- Closes the open ends of three brush pockets in a wind turbine's slip-ring gear and backs the springs. It comes off whenever brushes are changed.
- Datum: the plane on which the springs rest, level with the pockets' ends; forward is away from the brushes.
- Springs: three, 5 mm outside, 0.4 wire, 10 mm apart in a vertical row, 3 N each.
- Pocket block: 30 mm high at its end, about 25 wide.
- Above and below it are two screw bosses, 21 mm from the middle spring. Their faces lie 2.5 mm behind the datum. They take 2.9 mm tapping screws, with heads 5.5 across and 2.4 high.
- In front spins the generator's rotor. Its face leans, and is only 4.4 mm ahead of the datum at the upper screw.
- Live parts up to 30 V; carbon dust.
- 20,000 a year.

The rotor's face decides the shape. On a flat cap 2 mm thick, the upper screw's head would reach 4.4 mm forward and leave no safe gap. So the cap is a bridge: its middle sits over the pockets, and its two ears step back onto the bosses. The heads then end 1.9 mm ahead of the datum, just below the bridge's front, and 2.5 mm from the rotor.

Bridge and ears are both 2 mm thick, so the moulding cools evenly. The channel under the bridge fits the pocket block with 0.1 mm a side, which locates the cap up and down before the screws go in. Sideways the channel is open, and the screws locate the cap, to 0.25 mm each way.

Three pips, 4.2 mm across at the root and 2.5 high, enter the springs and keep them central while the cap is fitted. The screw holes are 3.4 mm.

PBT-GF30 V0 insulates and resists fire. All faces draw in one direction, so a plain two-plate mould makes it.

The model, in build123d:

```python
"""Brush cap. It closes the pockets, and three pips hold the springs. Z runs forward from their seat, X up."""

from build123d import *

EDGE = 0.5  # radius at the foot of the ears' step, set-back of the pocket block's end above and below, ears' margin past the bosses, and the screws' play in their holes
MOULD_DRAFT = 1
CAP_SCREW = (2.9, 9.5)
RING_Z = (-10, 0, 10)
BRUSH_W = 20
BRUSH_H = 6
SPRING_D = 5
SPRING_WIRE = 0.4
HOLDER_WALL = 2.5
HOLDER_CORNER = 4
BOX_W, BOX_H = BRUSH_W + 2 * HOLDER_WALL, RING_Z[-1] - RING_Z[0] + BRUSH_H + 2 * HOLDER_WALL
CAP_T, CAP_DROP, CAP_PIP_H, CAP_PLAY = 2, 2.5, 2.5, 0.1  # the cap's ears step back, so that its screws' heads clear the magnet rotor
CAP_SCREW_Z = 21
CAP_BOSS_D = 7
POCKET_DRAFT = 3


def cap_channel(length):
    """The room under the cap's bridge, which sits over the pockets' end."""
    with BuildPart() as part:
        with BuildSketch():
            Rectangle(BOX_H - 2 * EDGE + 2 * CAP_PLAY, length)
        extrude(amount=-CAP_DROP, taper=-POCKET_DRAFT)
    return part.part


channel = cap_channel(2 * BOX_W)
with BuildPart() as part:
    with BuildSketch(Plane.XY.offset(-CAP_DROP)):
        RectangleRounded(2 * CAP_SCREW_Z + CAP_BOSS_D + 2 * EDGE, BOX_W, HOLDER_CORNER)
    extrude(amount=CAP_DROP + CAP_T, taper=MOULD_DRAFT)
    add(channel, mode=Mode.SUBTRACT)
    with BuildSketch(Plane.XY.offset(CAP_T)), PolarLocations(BOX_H / 2 - EDGE + CAP_T, 2):
        Rectangle(2 * CAP_BOSS_D, 2 * BOX_W, align=(Align.MIN, Align.CENTER))
    extrude(amount=-CAP_DROP, taper=POCKET_DRAFT, mode=Mode.SUBTRACT)
    fillet(part.edges().filter_by(Axis.Y).filter_by_position(Axis.Z, CAP_T - CAP_DROP, CAP_T - CAP_DROP).sort_by_distance((0, 0, 0))[:2], EDGE)
    with BuildSketch(), Locations(*[(z, 0) for z in RING_Z]):
        Circle(SPRING_D / 2 - SPRING_WIRE)
    extrude(amount=-CAP_PIP_H, taper=POCKET_DRAFT)
    with PolarLocations(CAP_SCREW_Z, 2):
        Hole((CAP_SCREW[0] + EDGE) / 2)

result = part.part
```
